A small robot needs a name plate on the outside of its forearm, 20 a year. The forearm's side is flat and 58 mm high, with four M3 threads, 5 mm deep or more, on a rectangle of 78 by 21 mm. Between a sliding motor plate and a bearing housing, 96 mm of length is free, centred on the threads. A toothed belt runs past, with its near edge 7 mm from the surface, so neither the plate nor its screws may come close to it. Nothing loads the plate, but hands and oily rags pass over it.

The belt limits the height, so the plate is flat sheet, 3 mm thick, held by low button-head screws. Their heads add 1.65 mm, which leaves more than 2 mm to the belt. At 88 by 33 mm it keeps 4 mm free at each end, and 5 mm from the screw centres to the ends.

5052 sheet is cheap, does not rust and anodises well, so the face wipes clean. A laser cuts the outline and the four 3.4 mm holes in one go, which needs no tool for twenty plates a year. The corners have a 1.5 mm radius, and tumbling takes the burr off all edges, since hands touch them.

The model, in build123d:

```python
"""Label plate."""

from collections import namedtuple
from build123d import *

Thread = namedtuple("Thread", "pitch hole head sink key")
METRIC = {2: Thread(0.4, 2.4, 3.8, 4.4, 1.5), 2.5: Thread(0.45, 2.9, 4.5, 5, 2), 2.9: Thread(1.3, 3.4, 5.5, 6, 2), 3: Thread(0.5, 3.4, 5.5, 6, 2.5), 4: Thread(0.7, 4.5, 7, 8, 3), 5: Thread(0.8, 5.5, 8.5, 9.5, 4), 6: Thread(1, 6.6, 10, 11, 5)}
COUNTERSINKS = {2.5: 5.7, 3: 6.8}
NEAR_Y = -45
LABEL_X, LABEL_L, LABEL_H, LABEL_T, LABEL_HOLES = 174, 88, 33, 3, (78, 21)
X = Vector(1, 0, 0)
Y = Vector(0, 1, 0)
Z = Vector(0, 0, 1)
DOWN = (Align.CENTER, Align.CENTER, Align.MAX)


def at(x, y, z, normal=Z, along=None):
    """A place with its z along normal, and its x along the given direction."""
    return Plane((x, y, z), x_dir=along or (Y if abs(normal.X) > 0.9 else X), z_dir=normal).location


def corners(place, dx, dy):
    return [place * Pos(i * dx / 2, j * dy / 2) for i in (-1, 1) for j in (-1, 1)]


LABEL_AT = at(LABEL_X, NEAR_Y, 0, -Y)
Screws = namedtuple("Screws", "m length grip spots kind", defaults=["Screw"])
LABEL_SCREWS = Screws(3, 8, LABEL_T, corners(LABEL_AT, *LABEL_HOLES), "Button screw")


def holes(spots, d, depth, start=0):
    with Locations(*[s * Pos(0, 0, start) for s in spots]):
        Cylinder(d / 2, depth, align=DOWN, mode=Mode.SUBTRACT)


def own(place, spots):
    return [place.inverse() * s for s in spots]


def clearance(place, screws, sunk=0):
    spots = own(place, screws.spots)
    holes(spots, METRIC[screws.m].hole, screws.grip, screws.grip)
    if sunk:
        holes(spots, METRIC[screws.m].sink, sunk, screws.grip + sunk)
    if screws.kind == "Countersunk screw":
        with Locations(*[s * Pos(0, 0, screws.grip) for s in spots]):
            Cone(1, COUNTERSINKS[screws.m] / 2, COUNTERSINKS[screws.m] / 2 - 1, align=DOWN, mode=Mode.SUBTRACT)


with BuildPart() as plate:
    with BuildSketch():
        RectangleRounded(LABEL_L, LABEL_H, 1.5)
    extrude(amount=LABEL_T)
    clearance(LABEL_AT, LABEL_SCREWS)

result = plate.part
```
